We need the upper of two plates that hold six arms together in a spraying drone's hub. Datum: the hub's vertical axis, nose to -y, first arm along +x, the others every 60 degrees.

- Each arm ends in a block whose flat top, 27 mm wide, carries the plate. It has M4 threads at radii 131, 158 and 185 mm, 8.5 mm to either side of the arm's line.
- At full thrust each arm pushes the plate toward the centre with about 2.2 kN.
- Six M3 posts for the canopy stand on top at (±42, ±181) and (±181, 26).
- Below, at (±50, ±165), are M5 screws that a key must reach from above.
- A circuit board with its sockets, 152 mm across, must lift out through the middle.
- Two modules of 46 × 30 mm are stuck on at (0, ±112).
- The canopy's inside leaves 198 mm at each arm, 203 at nose and tail, and x = ±168 just beside the two arms that lie along x.
- A rubber splash shield stands across each arm, with its inner face 191 mm from the axis; the plate must end short of it.

Spray mist gets in. 300 a year.

This is a flat plate with many holes, so I rout it from 3 mm phenolic laminate, outline and holes in one setting.

The middle is a 160 mm opening, which leaves 4 mm all round the board and its sockets. What remains is a ring that joins the six arms. Each arm has a flat, 64 mm wide before its corners are rounded, at 190 mm from the centre. That leaves only 2.75 mm of plate beyond the outermost screw holes, which is acceptable because thrust pushes the screws inward, away from that edge. Shared by six screws, 2.2 kN is 367 N each, or 31 MPa on a 4 × 3 mm bearing area.

The arm holes are 4.5 mm, the post holes 3.4 mm, and the key holes 10 mm. Corners are rounded by 5 mm. The outline stays at least 6 mm inside the canopy, and the flats end 1 mm short of the splash shields.

Phenolic laminate is good for ground trials only. For flight the same outline must be cut from carbon-epoxy.

CAD program (CadQuery, mm):

```python
"""Top plate."""

import math
import cadquery as cq

HINGE_R = 221  # where the arms fold; SOCKET_STATIONS are measured from here
ARM_STEP = 60
ARMS = (1, 2, 3, 4, 5, 6)
CLEAR = {3: 3.4, 4: 4.5, 5: 5.5, 6: 6.6}  # clearance holes, ISO 273 medium
PLATE_T = 3
PLATE_CORNER = 5
TOP_REACH, TOP_HALF = 190, 32
TOP_SIDE, TOP_NOSE = ((164, 40), (161, 74)), (55, 194)
TOP_OPENING, KEY_HOLE = 160, 10  # the board comes out through the first, a key reaches the leg screws through the second
SOCKET_STATIONS, SOCKET_SCREW_Y = (-90, -63, -36), 8.5
CANOPY_POSTS = [(x, y) for x in (-42, 42) for y in (-181, 181)] + [(-181, 26), (181, 26)]
LEG_TOP = (118, 165, 488.5)
LEG_SCREW_X = 50


def sin(a):
    return math.sin(math.radians(a))


def cos(a):
    return math.cos(math.radians(a))


def star(reach, half, side, nose):
    """The hub's outline: a flat at each arm, with the given corners between the arms, mirrored both ways."""
    arm = [(reach * cos(ARM_STEP) - t * sin(ARM_STEP), reach * sin(ARM_STEP) + t * cos(ARM_STEP)) for t in (-half, half)]
    quarter = [(reach, half), *side, *arm, nose]
    upper = quarter + [(-x, y) for x, y in reversed(quarter)]
    return upper + [(x, -y) for x, y in reversed(upper)]


def radial(arm, r, t=0):
    a = ARM_STEP * (arm - 1)
    return r * cos(a) - t * sin(a), r * sin(a) + t * cos(a)


SOCKET_SCREWS = [radial(k, HINGE_R + x, t) for k in ARMS for x in SOCKET_STATIONS for t in (-SOCKET_SCREW_Y, SOCKET_SCREW_Y)]
LEG_SCREWS = [(x, y) for y in (-LEG_TOP[1], LEG_TOP[1]) for x in (-LEG_SCREW_X, LEG_SCREW_X)]
TOP_HOLES = {CLEAR[3]: CANOPY_POSTS, CLEAR[4]: SOCKET_SCREWS, KEY_HOLE: LEG_SCREWS, TOP_OPENING: [(0, 0)]}
outline = star(TOP_REACH, TOP_HALF, TOP_SIDE, TOP_NOSE)

plate = cq.Workplane("XY").polyline(outline).close().extrude(PLATE_T).edges("|Z").fillet(PLATE_CORNER)
for d, places in TOP_HOLES.items():
    plate = plate.cut(cq.Workplane("XY").pushPoints(places).circle(d / 2).extrude(PLATE_T))

result = plate
```
